Behind each drive wheel of a 400 kg barn robot, a wall must keep water and stones off the batteries and their cables. The same wall is a lifting point. Heights are from the floor.
- It stands on a steel floor plate, top at 50 mm. A removable deck lies at 285 mm.
- Its outer edge meets an upright steel post. The tyre fills the 100 mm or so next to that post and runs 5 mm ahead of the wall.
- Further in, a gear case ends 1 mm ahead of the wall. It begins 125 mm from the left post and 138 mm from the right one.
- One of the two walls carries an 8 mm cable at 130 mm height, in two clips. Their M5 screws sit 14 mm above the cable, 30 and 75 mm to one side of the wall's middle.
- Lifting: up to 2 kN on each wall, by shackle.
- 100 a year, one drawing for both sides.

The wall joins a welded frame, so it is a plain rectangle laser-cut from 10 mm S235, welded along its foot and outer edge. At 180 mm wide it covers the tyre and laps behind the gear case on either side, so nothing is thrown straight past its sides. Its holes are another matter: left open, the 22 mm shackle hole would let water and stones through right behind the tyre, and so would two 5 mm clip threads in the wall that carries no cable. So I shut each shackle hole with a push-in rubber plug for 10 mm plate, taken out for lifting and put back before the robot runs. The plug may stand a little proud, as the 300 mm tyre has curved away to over 30 mm ahead of the wall at that height. Each spare thread gets an M5 × 10 set screw, flush and in threadlocker, since it has nothing to tighten against. It stops at 283 mm, which leaves the deck 2 mm and lets it lie flat.

A 22 mm shackle hole sits on the middle line, 256 mm up. There are 16 mm of steel above it: 2,000 N over two shear faces of 16 × 10 mm is 6 MPa, so no lifting lug is needed.

Only one wall needs the two M5 clip threads, but I put them in both. They cost little, and one part then serves both sides. They are tapped after the frame is welded.

CAD program (CadQuery, mm):

```python
"""Arch wall. Shuts a wheel's bay off from the batteries and their leads.

Drawn lying flat: x runs from the wall's middle, y is the height above the floor, z the thickness.
"""

import cadquery as cq

PLATE = 10
FLOOR_Z = 40
FRAME_TOP = 285
FLOOR_TOP = FLOOR_Z + PLATE
ARCH_WIDE = 180
ARCH_TOP = FRAME_TOP - 2
SHACKLE_D = 22
SHACKLE_Z = 256
FEED_Z, FEED_CLIP_XS, FEED_CLIP = 130, (30, 75), (13, 14)  # the main lead is clipped behind the right arch wall

FEED_CLIP_SCREWS = [(x, FEED_Z + FEED_CLIP[1]) for x in FEED_CLIP_XS]

wall = (
    cq.Workplane("XY")
    .box(ARCH_WIDE, ARCH_TOP - FLOOR_TOP, PLATE, centered=(True, True, False))
    .edges("|Z")
    .fillet(2)
    .translate((0, (ARCH_TOP + FLOOR_TOP) / 2, 0))
)
# a rubber plug shuts it except for lifting
wall = wall.cut(cq.Workplane("XY").center(0, SHACKLE_Z).circle(SHACKLE_D / 2).extrude(PLATE))
# M5; set screws shut them in the wall without the cable
wall = wall.cut(cq.Workplane("XY").pushPoints(FEED_CLIP_SCREWS).circle(5 / 2).extrude(PLATE))

result = wall
```
